Tubes of 3.18 mm outside diameter join a 316L gas manifold through compression fittings. The nut that drives the ferrule is to be designed. Depths are from the block's face.

- Port: M8 × 0.75, tapped to 5.3 mm deep, 7.3 mm across the thread's crests. The floor is at 6.5 mm, with a 60° ferrule seat, 5.3 mm at its mouth.
- Ferrule: bought, 5 mm across, with a 60° cone at each end. The nut needs a matching seat.
- Finger tight, the nut's end stands 5.5 mm deep. A spanner then drives it 1 mm further, and nothing else may stop it first.
- The joint is opened and remade in service. The thread is outside the gas seal and gets no grease.
- A flush screw plug, 12 mm across, has its centre 14 mm from the port's and must come out with the nut in place.
- Room temperature, with bake-out at 70 °C.
- Quantity: 1,800 a year.

Stainless steel turning in stainless steel tends to gall, and this thread is remade in service without grease. The nut is 316L, like the block, so it gets 3 µm of silver plating as a dry lubricant.

It is turned from 11.11 mm hexagon bar, a stock size, so the spanner flats need no milling. The hexagon's corners reach 6.4 mm from the axis and the plug's head reaches 6 mm from its own. Of the 14 mm between centres, 1.6 mm stays free.

The hexagon starts 1.3 mm above the block when the nut is finger tight. After the 1 mm of tightening, 0.3 mm is left, so the force goes into the ferrule and not the block's face.

The thread is 4 mm long, just over five turns. Below it, a plain 7 mm nose keeps the thread 0.7 mm short of the end of the tapping, even when fully tightened. The nose ends in a 60° seat with a 5.3 mm mouth, which closes the ferrule on the tube. The 3.3 mm bore clears the tube by 0.06 mm all round.

CAD program (CadQuery, mm):

```python
"""Port nut."""

from math import cos, radians, tan
import cadquery as cq

PILOT_L = 1.9
RELIEF_L = 1.3
UNDERCUT = 1
BREAK = 0.3
CONE = tan(radians(30))  # hexagon chamfers
HEX = 11.11
HEX_TOP = 6
PORT_D = 8
PORT_DEPTH = 6.5
TUBE_BORE = 3.3
CONE_D = 5.3
MAKE_UP = 1
PORT_RELIEF = 0.9  # narrow, to leave five turns behind a pilot that clears the tap's lead when the nut is made up


def thread(d, start, end, under=UNDERCUT):
    """Outline of a male thread, chamfered to its root at both ends."""
    return [(d - under, start), (d, start + under / 2), (d, end - under / 2), (d - under, end)]


PORT_THREAD = (MAKE_UP + PILOT_L - PORT_DEPTH, RELIEF_L - PORT_RELIEF)
PORT_LINE = [(PORT_D - UNDERCUT, MAKE_UP - PORT_DEPTH), *thread(PORT_D, *PORT_THREAD), (PORT_D - UNDERCUT, RELIEF_L)]


def turned(line):
    """The half section between an outline and the z axis, revolved."""
    points = [(0, line[0][1]), *[(d / 2, z) for d, z in line], (0, line[-1][1])]
    return cq.Workplane("XZ").polyline(points).close().revolve(360, (0, 0, 0), (0, 1, 0))


def hex_line(across, start, end):
    """Outline that chamfers the corners of hexagon bar."""
    land = across - BREAK
    over = land + 2 * UNDERCUT / CONE
    return [(land, start), (over, start + UNDERCUT), (over, end - UNDERCUT), (land, end)]


def hexagon(across, start, end):
    """A length of chamfered hexagon bar."""
    return (
        cq.Workplane("XY", origin=(0, 0, start))
        .polygon(6, across / cos(radians(30)))
        .extrude(end - start)
        .intersect(turned(hex_line(across, start, end)))
    )


nut = (
    hexagon(HEX, RELIEF_L, HEX_TOP)
    .union(turned(PORT_LINE))
    .faces("<Z")
    .workplane()
    .cskHole(TUBE_BORE, CONE_D, 60)
)

result = nut
```
